This rigid shell ties a wrist-driven prosthetic hand to the forearm. Datum: the wrist axis; X forward, Z up.
- Arm with padding: round-topped, 23 mm above the axis, 54 mm wide at x = -15 and 67 mm at x = -95.
- Hand: hinged between its ears, whose inner faces are at y = ±32.5. Keep |y| < 26 free for the wrist.
- Hinge pins start at y = ±27 and mustn't turn here: head 8.2 high × 5.6 × 2.6 long, shank 6.6 with flats 5.6 apart.
- Adjuster housing: foot at z = 27, x = -62 to -24, slid on from the rear. Its groove is 8.9 mm wide at the mouth, 12.1 at the roof and 3 deep. A 3.4 mm wide sprung barb at its rear, 2.4 long with a 1.6 ramp ahead of it, hangs 0.9 below the roof. Above the groove, the front face has two notches at y = ±5.3 for ribs on a stop: 1.5 wide, 1.9 deep and up to z = 31.8.
- Two 25 mm straps, at x = -38 and -80.
- Loads: 200 N forward on the housing, 70 N down per side at the rear strap, 125 N per hinge pin.
- Skin side, all day. Ten a year.

I print the shell in PLA in its final curve, standing on its rear edge, so the tapered U needs no support. The layers then stack along the forearm, and the strap bars and ears are pulled across them. The wall is 2.2 mm, but I thicken the slotted edges to 3.8 mm and swell them further into the necks of the ears.

Each slot is 28 × 3.6 mm and leaves a bar 11 mm deep: 70 × 28 / 8 = 245 N mm on 77 mm³ gives 3.2 MPa nominal.

The ears run from y = 27 to 32.1, which leaves 0.4 mm to the hand. Flat-sided seats keep the pins from turning. On top, a spine carries a dovetail 8.5 mm wide at its root, 11.5 at its top and 2.8 high. A stop at its front takes the 200 N, so the barb's notch at the rear only has to keep the housing on while it is unloaded.

The model, in CadQuery:

```python
"""Gauntlet."""

import math
import cadquery as cq

RIM_R = 1.2
EAR_INSIDE = 32.5
SWING_GAP = 0.4
BEVEL = 0.4
WRIST_BORE = 7
PIN_PLAY = 0.4
PIN_FLAT = 0.5             # off each side: the pin lies on the bed, and bears in its seat, on these flats
HEAD_OVER, SEAT_PLAY = 1.2, 0.3   # the head is so much wider than the bore; play of head and flats
END_PLAY = 0.3
WRIST_PIN = (17.4, 2.6, WRIST_BORE)   # the hinge pin: length, head, bore
CUFF_FRONT, CUFF_REAR = -12, -99
CUFF_HALF, CUFF_TAPER = 29.4, 4.5   # half its width at the front; degrees a side
CUFF_TOP, CUFF_FLAT, CUFF_SIDE, CUFF_WALL = 26, 5.5, 16, 2.2
CROWN_HALF, CROWN_RISE, SPINE, SPINE_BEVEL = 18, 0.4, 1, 3
CUFF_EAR_R, CUFF_NECK = 9.5, (-5, 6)   # the sides run into the ears here
RAIL, RAIL_FRONT = 1.6, -21   # the slotted edges are so much thicker; ahead of here they sweep up to the ears
RAIL_ROWS = [(CUFF_REAR, RAIL, -0.5), (-24.5, RAIL, -0.5), (CUFF_NECK[0], 3.1, 3.5)]
CUFF_EAR_INSIDE, CUFF_EAR_OUTSIDE = 27, EAR_INSIDE - SWING_GAP
STRAP_X = (-38, -80)
STRAP_SLOT, SLOT_DROP = (28, 3.6), 3.2   # the bar below is 11 by 3.8: a strap's 70 N stress it by under 6 MPa across the layers
DOVETAIL_ROOT = 8.5
DOVETAIL_TOP = 11.5
DOVETAIL_H = 2.8
DOVETAIL_TAIL, TAIL_W, STOP_LENGTH, STOP_H = 10, 6, 4, 4.2
STOP_RIB, STOP_RAMP = 0.9, 1.6   # the stop's face prints as a bridge between two ribs
CATCH_W = 3.4
CATCH_GAP = 0.8
CATCH_LAND = 2.4
CATCH_RAMP = 1.6
NOTCH_DEPTH = 1
BOX_FRONT = -24
BOX_LENGTH = 38
BOX_REAR, BOX_Z = BOX_FRONT - BOX_LENGTH, CUFF_TOP + SPINE
FAR = 60                   # cuts run out so far


def cuff_half(x):
    return CUFF_HALF + (CUFF_FRONT - x) * math.tan(math.radians(CUFF_TAPER))


def cuff_shoulder(x):
    """The height at which the gauntlet's arch runs into its flat side."""
    return CUFF_TOP - (cuff_half(x) - CUFF_FLAT)


def cuff_section(x, outer, inner, side):
    """The gauntlet's U at x, between two offsets from its outside, with sides that hang so far."""
    z, radius = cuff_shoulder(x), cuff_half(x) - CUFF_FLAT
    ro, ri = radius + outer, radius + inner
    mo, mi = ro * math.sqrt(0.5), ri * math.sqrt(0.5)
    return (
        cq.Workplane("YZ", origin=(x, 0, 0))
        .moveTo(-CUFF_FLAT - ro, z - side)
        .lineTo(-CUFF_FLAT - ro, z)
        .threePointArc((-CUFF_FLAT - mo, z + mo), (-CUFF_FLAT, z + ro))
        .lineTo(CUFF_FLAT, z + ro)
        .threePointArc((CUFF_FLAT + mo, z + mo), (CUFF_FLAT + ro, z))
        .lineTo(CUFF_FLAT + ro, z - side)
        .lineTo(CUFF_FLAT + ri, z - side)
        .lineTo(CUFF_FLAT + ri, z)
        .threePointArc((CUFF_FLAT + mi, z + mi), (CUFF_FLAT, z + ri))
        .lineTo(-CUFF_FLAT, z + ri)
        .threePointArc((-CUFF_FLAT - mi, z + mi), (-CUFF_FLAT - ri, z))
        .lineTo(-CUFF_FLAT - ri, z - side)
        .close()
        .val()
    )


def cuff_loft(outer, inner, side):
    sections = [cuff_section(x, outer, inner, side) for x in (CUFF_REAR, CUFF_NECK[0])]
    return cq.Workplane(obj=cq.Solid.makeLoft(sections, True))


def key_height(bore):
    """Across the flats of a pin's seat."""
    return bore - PIN_PLAY - 2 * PIN_FLAT + SEAT_PLAY


def pin_seat(length, head, bore):
    """The room for a pin along +Y, with its flats to the front and the rear: head and shank."""
    width = key_height(bore)
    return (
        cq.Workplane("XZ", origin=(0, -2, 0))
        .rect(width, bore + HEAD_OVER + SEAT_PLAY)
        .extrude(-(head + 2))
        .union(cq.Workplane("XZ").rect(width, bore).extrude(-length))
    )


def cuff_crown():
    return cuff_loft(CROWN_RISE, -1, 1).intersect(
        cq.Workplane("XY").box(4 * FAR, 2 * CROWN_HALF, 2 * FAR)
    )


def cuff_ear():
    return (
        cq.Workplane("XZ")
        .circle(CUFF_EAR_R)
        .extrude(-(CUFF_EAR_OUTSIDE - CUFF_EAR_INSIDE))
        .faces(">Y")
        .edges()
        .fillet(RIM_R)
    )


def cuff_rail():
    sections = []
    for x, rail, top in RAIL_ROWS:
        corners = ((-1, -CUFF_SIDE - 1), (rail, -CUFF_SIDE - 1), (rail, top), (-1.8, top + 4.8))
        points = [cq.Vector(x, cuff_half(x) + out, cuff_shoulder(x) + up) for out, up in corners]
        sections.append(cq.Wire.makePolygon(points, close=True))
    return cq.Workplane(obj=cq.Solid.makeLoft(sections, True))


def edge(x):
    return x, cuff_shoulder(x) - CUFF_SIDE


def side_prism(points, half):
    """A polygon in the XZ plane, extruded so far to both sides."""
    return cq.Workplane("XZ").polyline(points).close().extrude(half, both=True)


# Tapered U with thicker edges
rail = cuff_rail()
part = (
    cuff_loft(0, -CUFF_WALL, CUFF_SIDE + 1)
    .union(cuff_crown())
    .union(rail)
    .union(rail.mirror("XZ"))
)

# Side outline: round rear corners, and a front edge that sweeps down to the ears
outline = (
    cq.Workplane("XZ")
    .polyline([CUFF_NECK, (CUFF_NECK[0], -CUFF_EAR_R + 1.6), edge(RAIL_FRONT), edge(CUFF_REAR),
               (CUFF_REAR, FAR), (CUFF_FRONT, FAR)])
    .lineTo(CUFF_FRONT, CUFF_TOP - 6)
    .tangentArcPoint(CUFF_NECK, relative=False)
    .close()
    .extrude(FAR, both=True)
)
for x, radius in ((CUFF_REAR, 5), (RAIL_FRONT, 12)):
    corner = (x, 0, edge(x)[1])
    outline = outline.edges("|Y").edges(cq.selectors.NearestToPointSelector(corner)).fillet(radius)
part = part.intersect(outline)

ear = cuff_ear().translate((0, CUFF_EAR_INSIDE, 0))
seat = pin_seat(*WRIST_PIN).translate((0, CUFF_EAR_INSIDE, 0))
part = part.union(ear).union(ear.mirror("XZ")).cut(seat).cut(seat.mirror("XZ"))

# Slots for 25 mm hook-and-loop tape
for x in STRAP_X:
    slot = (
        cq.Workplane("XZ", origin=(x, 0, cuff_shoulder(x) - SLOT_DROP))
        .transformed(rotate=(0, 0, CUFF_TAPER))
        .rect(*STRAP_SLOT)
        .extrude(FAR, both=True)
        .edges("|Y")
        .fillet(1.7)
    )
    part = part.cut(slot)

# Spine, bevelled at the rear, and on it the dovetail with a notch for the housing's catch and a stop in front
part = part.union(side_prism(
    [(CUFF_REAR, CUFF_TOP), (BOX_FRONT, CUFF_TOP), (BOX_FRONT, BOX_Z), (CUFF_REAR + SPINE_BEVEL, BOX_Z)],
    CUFF_FLAT,
))
tail = BOX_REAR - DOVETAIL_TAIL
dovetail = (
    cq.Workplane("YZ", origin=(tail, 0, BOX_Z))
    .polyline([(-DOVETAIL_ROOT / 2, 0), (DOVETAIL_ROOT / 2, 0),
               (DOVETAIL_TOP / 2, DOVETAIL_H), (-DOVETAIL_TOP / 2, DOVETAIL_H)])
    .close()
    .extrude(BOX_FRONT - tail)
)
part = part.union(dovetail)
top = BOX_Z + DOVETAIL_H
part = part.cut(side_prism([(tail, BOX_Z), (tail + DOVETAIL_TAIL / 2, top), (tail, top)], DOVETAIL_TOP))

# its tail narrows, and leads the housing on
lead = (
    cq.Workplane("XY", origin=(0, 0, BOX_Z))
    .polyline([(tail, TAIL_W / 2), (BOX_REAR, DOVETAIL_TOP / 2 + BEVEL), (tail, DOVETAIL_TOP)])
    .close()
    .extrude(DOVETAIL_H)
)
part = part.cut(lead).cut(lead.mirror("XZ"))

face, land = BOX_REAR - END_PLAY, BOX_REAR + CATCH_LAND + END_PLAY
part = part.cut(side_prism(
    [(face, top), (face, top - NOTCH_DEPTH), (land, top - NOTCH_DEPTH), (land + CATCH_RAMP, top)],
    CATCH_W / 2 + CATCH_GAP,
))

stop = (
    cq.Workplane("XY", origin=(BOX_FRONT, 0, CUFF_TOP))
    .box(STOP_LENGTH, DOVETAIL_TOP, SPINE + STOP_H, centered=(False, True, False))
    .faces(">X")
    .edges("|Z")
    .fillet(2.5)
)
part = part.union(stop)
rib = side_prism(
    [(BOX_FRONT - STOP_RAMP, top), (BOX_FRONT, top), (BOX_FRONT, BOX_Z + STOP_H)], STOP_RIB / 2
)
for sign in (1, -1):
    part = part.union(rib.translate((0, sign * (DOVETAIL_TOP - STOP_RIB) / 2, 0)))

result = part
```
